An insulating plate that carries a TIG torch is held to the flat front of a steel slide by one clamp along each upright side, and must be free to shift up or down by 10 mm before it is locked. From the slide's face and middle, the plate is 70 mm high and has along each side a tongue 4 mm thick, lying on the slide between 42.9 and 47.9 mm out; the slide ends at 64 mm, and live metal begins at 34 mm out, 8 mm in front of the slide. Contact rollers push back with up to 100 N, heat and spatter come from the arc, and 60 clamps are needed a year.

Near an arc I want steel, and a clamp that can't bottom before it grips. Each gib is milled from C45, 19 mm wide and 90 mm high, so that a 70 mm plate stays fully covered over its 10 mm shift either way.

A notch, 5 mm wide, leaves a lip over the tongue. The lip's underside is 4 mm above the slide's face, but the gib's foot stops 0.2 mm short of it. Tightening therefore always loads the tongue first.

Two M5 cap screws, 76 mm apart, stand 56 mm from the slide's middle, outside the tongue. Their heads are sunk 5.5 mm into the front face.

The inner edge is at 43 mm, which leaves 9 mm sideways to the live metal. The outer edge, at 62 mm, stays within the slide. The same piece, turned half round, serves the other side.

The model, in build123d:

```python
"""Torch gib. It stands 0.2 off the slide, so that its lip clamps the torch plate at the height set.

x = 0 is the slide's middle, y = -162 is the slide's face, with the torch toward +y, and z = 0 is the middle of the gib's height.
"""

from dataclasses import dataclass
from build123d import *

CLEARANCE = {3: 3.4, 4: 4.5, 5: 5.5, 6: 6.6, 8: 9, 10: 11, 12: 13.5, 16: 17.5, 20: 22}
COUNTERBORE = {3: 6.5, 4: 8, 5: 9.5, 6: 11, 8: 14, 10: 17.5, 12: 20, 16: 26}
WAYS = {"+X": (1, 0, 0), "-X": (-1, 0, 0), "+Y": (0, 1, 0), "-Y": (0, -1, 0), "+Z": (0, 0, 1), "-Z": (0, 0, -1)}
CAP = "ISO4762"
FLUSH = "ISO10642"
CUT = Mode.SUBTRACT


@dataclass
class Screws:
    """A set of like screws. way: where the shanks point; seat: the level of the heads' bearing face on that axis;
    spots: their places on the other two axes; grip: from the seat to the tapped piece; sunk: depth of the counterbore."""

    d: int
    length: int
    way: str
    seat: float
    spots: list
    grip: float
    sunk: float = 0
    kind: str = CAP


def span(size, middle=0):
    return (middle - size / 2, middle + size / 2)


def mid(pair):
    return (pair[0] + pair[1]) / 2


def extent(pair):
    return pair[1] - pair[0]


def grid(us, vs):
    return [(u, v) for u in us for v in vs]


CROSS_Y = (-189, -162)
GIB_X = (43, 62)
GIB_H = 90
TONGUE = (5, 4)
GIB_SCREWS = Screws(5, 12, "-Y", CROSS_Y[1] + 4.5, grid([56], span(76)), 4.5, sunk=5.5)


def point(axis, level, spot=(0, 0)):
    """The point at level on an axis; spot is (y, z) for X, (x, z) for Y and (x, y) for Z."""
    u, v = spot
    return {"X": (level, u, v), "Y": (u, level, v), "Z": (u, v, level)}[axis]


def facing(way, origin=(0, 0, 0)):
    """A place whose z points that way."""
    return Location(Plane(origin, x_dir=(0, 1, 0) if way[1] == "X" else (1, 0, 0), z_dir=WAYS[way]))


def block(xs, ys, zs, mode=Mode.ADD):
    with Locations((mid(xs), mid(ys), mid(zs))):
        Box(extent(xs), extent(ys), extent(zs), mode=mode)


def rounds(axis, d, levels, spots=((0, 0),), mode=Mode.ADD):
    with Locations(*[facing("+" + axis, point(axis, mid(levels), s)) for s in spots]):
        Cylinder(d / 2, abs(extent(levels)), mode=mode)


def bores(axis, d, levels, spots=((0, 0),)):
    rounds(axis, d, levels, spots, CUT)


def turned(axis, outline, spot=(0, 0), mode=Mode.ADD):
    """Revolves a closed outline of (diameter, level) about an axis through spot."""
    origin, along = point(axis, 0, spot), WAYS["+" + axis]
    with BuildSketch(Plane(origin, x_dir=along, z_dir=(1, 0, 0) if axis == "Y" else (0, 1, 0))) as half:
        Polygon(*[(level, d / 2) for d, level in outline], align=None)
    revolve(half.sketch, Axis(origin, along), mode=mode)


def depths(s, start, end):
    sign = 1 if s.way[0] == "+" else -1
    return (s.seat + sign * start, s.seat + sign * end)


def clear(s):
    """Clearance holes for a set of screws, with their counterbores or countersinks."""
    bores(s.way[1], CLEARANCE[s.d], depths(s, 0, s.grip), s.spots)
    if s.kind == FLUSH:
        top, tip = depths(s, -s.sunk, 1.12 * s.d)
        for spot in s.spots:
            turned(s.way[1], [(0, top), (2.24 * s.d + 2 * s.sunk, top), (0, tip)], spot, CUT)
    elif s.sunk:
        bores(s.way[1], COUNTERBORE[s.d], depths(s, -s.sunk, 0), s.spots)


face = CROSS_Y[1]
with BuildPart() as p:
    block(GIB_X, (face + 0.2, face + 10), span(GIB_H))
    block((GIB_X[0], GIB_X[0] + TONGUE[0]), (face, face + TONGUE[1]), span(GIB_H), CUT)
    clear(GIB_SCREWS)

result = p.part
```
